Worm and motor of a surveying instrument's drive share a plate that swings on a pivot. Origin: the pivot, on its seat; x along the worm, y away from the wheel, z up.

- Worm block: underside at z 1.7, M2.5 threads at (15, 8) and (33, 8). Its 9 mm pivot bearing, open below, pushes out with 26 N; a 5.6 mm foot enters there.
- Fixed 4 mm shoulders at (24, 14.5) and (11, 24), heads at z 1.9.
- M3 spring post at (-3, 24), pulled along x by 6 N.
- The seat stops short of the block's screws and the spring post: their heads and nut have 4 mm free below its level.
- Motor: 22 mm wide, axis along x at y 28.85, z 14; front at x 43, 7 mm boss, M2 threads 6 mm above and below. Belt adjustment: 0.5 mm each way in y.

The worm, at x 24, needs 0.4 mm toward the wheel and a stop within 0.35 mm away from it. Keep 36.8 mm from (24, -36). 3,000 a year.

One bent sheet can carry the block flat and the motor upright, so belt and worm stay in line without a second bracket. It is 1.5 mm stainless 304, laser cut and bent once. Under the block that leaves 0.2 mm to the seat, and 0.2 mm to the shoulder heads, so the plate hangs on its pivot and rubs on nothing.

The pivot's hole is 7 mm: wide enough for the 5.6 mm foot, and small enough to hold in the 9 mm bearing.

Two straight slots 4.25 mm wide follow the swing about the pivot, over 1 degree one way and 0.5 degree the other. With their clearance the worm can lift 0.32 mm before it stops, and follow wear by more than 0.4 mm, but only if the plate sits true on the block. The block's screws have 0.2 mm of play all round in their 2.9 mm holes, which could take the lift to 0.48 mm, past the 0.35 mm allowed. So each plate is set in a jig, with the block on its pivot and 4 mm pins in the shoulders' places: the worm is held 0.3 mm out of mesh, the plate is pushed the same way until its slots' ends meet the pins, and then the screws are tightened. That puts the stop at 0.3 mm whatever the holes' play. The slots give the worm 0.84 mm in all, so 0.54 mm is left for wear, where 0.4 mm is needed.

The flange has one slot for the motor's boss and two for its screws, each 1 mm longer than wide, which gives the belt its adjustment. The edge toward the wheel is cut back and stays 37.5 mm from the given centre.

CAD program (CadQuery, mm):

```python
"""Floating plate. The origin is the middle of the worm, on its axis; the brief's datum, the pivot on its seat, lies at (-24, 0, -14)."""

import math
import cadquery as cq

CLEAR = {2: 2.4, 2.5: 2.9, 3: 3.4, 4: 4.5}  # ISO 273 medium
BEARING_U = 13
BEARING_W = 4
BLOCK_U = BEARING_U + BEARING_W
KEEPER_HOLE = 7
DRIVE_SEAT_W, PLATE_LIFT, DRIVE_PLATE_T = -14, 0.2, 1.5  # the plate hangs on the pivot's bearings, clear of its seats and of the shoulder screws' heads
DRIVE_PLATE_W = DRIVE_SEAT_W + PLATE_LIFT
BLOCK_FOOT = DRIVE_PLATE_W + DRIVE_PLATE_T
BLOCK_SCREWS = [(-9, 8), (9, 8)]  # tightened in a jig, which sets the plate so that the worm stops 0.3 out of mesh
MOTOR_V = 28.85
MOTOR_U = 19
MOTOR_SCREW = 6
BELT_TAKE_UP = 0.5
PIVOT, GUIDE, ANCHOR, SPRING_POST = (-24, 0), (0, 14.5), (-13, 24), (-27, 24)
MESH_LIFT = 0.5
MESH_WEAR = 1
SHOULDER_D = 4


def swing_slot(point):
    """Where a fixed screw runs in the plate as this swings into mesh and out of it: the slot's centre, length and angle."""
    du, dv = point[0] - PIVOT[0], point[1] - PIVOT[1]
    radius, bearing = math.hypot(du, dv), math.atan2(dv, du)
    (u0, v0), (u1, v1) = [
        (PIVOT[0] + radius * math.cos(bearing + math.radians(angle)), PIVOT[1] + radius * math.sin(bearing + math.radians(angle)))
        for angle in (MESH_WEAR, -MESH_LIFT)
    ]
    length = math.hypot(u1 - u0, v1 - v0) + SHOULDER_D + 0.25
    return ((u0 + u1) / 2, (v0 + v1) / 2), length, math.degrees(math.atan2(v1 - v0, u1 - u0))


MOTOR_FLANGE = (MOTOR_V - 11, MOTOR_V + 11, 9.5)  # from and to in y, top

t, (v0, v1, top) = DRIVE_PLATE_T, MOTOR_FLANGE
root = MOTOR_U - t

# a third number rounds the corner
rim = [(BLOCK_U, 1.5, 1), (BLOCK_U, v0), (root, v0), (root, v1), (-8, v1, 3), (-18, 29, 3), (-31, 29, 3), (-29.5, -5.3, 4), (-21.5, -5.3, 2), (-18.5, -2.3, 2), (-18.5, 1.5, 1.5)]
plate = cq.Workplane("XY", origin=(0, 0, DRIVE_PLATE_W)).polyline([p[:2] for p in rim]).close().extrude(t)
for u, v, radius in [p for p in rim if len(p) == 3]:
    corner = cq.selectors.NearestToPointSelector((u, v, DRIVE_PLATE_W + t / 2))
    plate = plate.edges("|Z").edges(corner).fillet(radius)

holes = (
    cq.Workplane("XY", origin=(0, 0, DRIVE_PLATE_W))
    .pushPoints([PIVOT]).circle(KEEPER_HOLE / 2)
    .pushPoints([SPRING_POST]).circle(CLEAR[3] / 2)
    .pushPoints(BLOCK_SCREWS).circle(CLEAR[2.5] / 2)
    .extrude(t)
)
plate = plate.cut(holes)
for point in (GUIDE, ANCHOR):
    centre, length, angle = swing_slot(point)
    window = (
        cq.Workplane("XY", origin=(0, 0, DRIVE_PLATE_W))
        .pushPoints([centre])
        .slot2D(length, SHOULDER_D + 0.25, angle)
        .extrude(t)
    )
    plate = plate.cut(window)

cw = BLOCK_FOOT + t
flange = (
    cq.Workplane("XZ", origin=(0, v1, 0))
    .moveTo(root, BLOCK_FOOT)
    .threePointArc((root + t * 0.7071, cw - t * 0.7071), (MOTOR_U, cw))
    .lineTo(MOTOR_U, top)
    .lineTo(MOTOR_U + t, top)
    .lineTo(MOTOR_U + t, cw)
    .threePointArc((root + 2 * t * 0.7071, cw - 2 * t * 0.7071), (root, DRIVE_PLATE_W))
    .close()
    .extrude(v1 - v0)
)
plate = plate.union(flange)

for w, d in ((0, 7.2), (-MOTOR_SCREW, 2.3), (MOTOR_SCREW, 2.3)):  # the motor slides in these to tighten the belt
    plate = plate.cut(
        cq.Workplane("YZ", origin=(MOTOR_U, MOTOR_V, w)).slot2D(2 * BELT_TAKE_UP + d, d).extrude(t)
    )

result = plate
```
